Soft end of a stirring blade that scrapes the coated floor of a frying pan.

- It sits on a steel strip 14 mm wide and 1.2 mm thick with a rounded end, and covers it for good. The strip has a 4.5 mm hole.
- The strip is flat, and riveted to one face of a folded steel tab 2 mm thick. Distances down the strip from the tab's fold line: the tab ends at 13 mm, the hole is at 22 mm, and the strip ends at 31 mm.
- The blade leans 15° from upright. The pan's floor lies 36.3 mm vertically below the fold line. The tip should press into it by 0.3 to 1 mm, to take up tolerances.
- Pan and oil reach 200 °C.
- It must not scratch a non-stick coating, nor hold food in corners.
- Food contact.
- Four per machine, 2,400 a year.

At 200 °C and on a non-stick coating, silicone is the plain choice. It is pressed and cured round the steel strip, which is first coated with a primer fit for food contact. The primer bonds the rubber to the steel, so there is no open joint for food to enter; on bare steel, oil would creep in from the upper edge. The rubber runs through the strip's 4.5 mm hole and locks both faces together.

The tip is 17 mm wide and 5 mm thick. That leaves 1.9 mm of rubber on each face of the strip and 1.5 mm at each side. It starts at 16 mm, 3 mm below the steel tab, and ends at 37.7 mm. With the 15° lean its lower edge then presses about 0.7 mm into the pan's floor. Below the steel there are 6.7 mm of pure rubber, which bend before the coating suffers.

The end is nearly a half circle, and all edges round both faces have a 1 mm chamfer, so food slides off them. The upper edge keeps its distance from the 2 mm thick tab for the same need: a start at 13.5 mm would leave a slot only 0.5 mm wide at its bottom, which holds food and lets no brush in. The start at 16 mm opens the slot to 3 mm, and leaves 3.75 mm of rubber above the hole.

CAD program (CadQuery, mm):

```python
"""Blade tip, drawn lying flat: the tab's fold line is the x axis, y points up the strip, and the strip's face against the tab is at z = 0."""

import cadquery as cq

THIN = 1.2
BLADE_W = 15
BLADE_SPAN = (5.5, 31)
BLADE_RIVETS = [(-3.5, -9.5), (3.5, -9.5)]
BLADE_KEY = (0, -22)
TIP_W, TIP_T, TIP_SPAN = 17, 5, (16, 37.7)  # the soft tips wipe the pan's floor, and start 3 below the tab, to let a brush in


def tongue(width, span, r, a, b):
    return (
        cq.Workplane("XY", origin=(0, -span[1], a))
        .box(width, span[1] - span[0], b - a, centered=(True, False, False))
        .edges("|Z and >Y").fillet(r)
        .edges("|Z and <Y").fillet(width / 2 - 0.5)
    )


def make_blade():
    """Spring strip, which gives and comes back when it meets a bone."""
    return (
        tongue(BLADE_W - 1, BLADE_SPAN, 1, 0, THIN)
        .faces(">Z").workplane(origin=(0, 0, 0))
        .pushPoints(BLADE_RIVETS).hole(2.1)
        .pushPoints([BLADE_KEY]).hole(4.5)  # the silicone locks through it
    )


result = (
    tongue(TIP_W, TIP_SPAN, 1.5, (THIN - TIP_T) / 2, (THIN + TIP_T) / 2)
    .faces("|Z").edges().chamfer(1)
    .cut(make_blade())
)
```
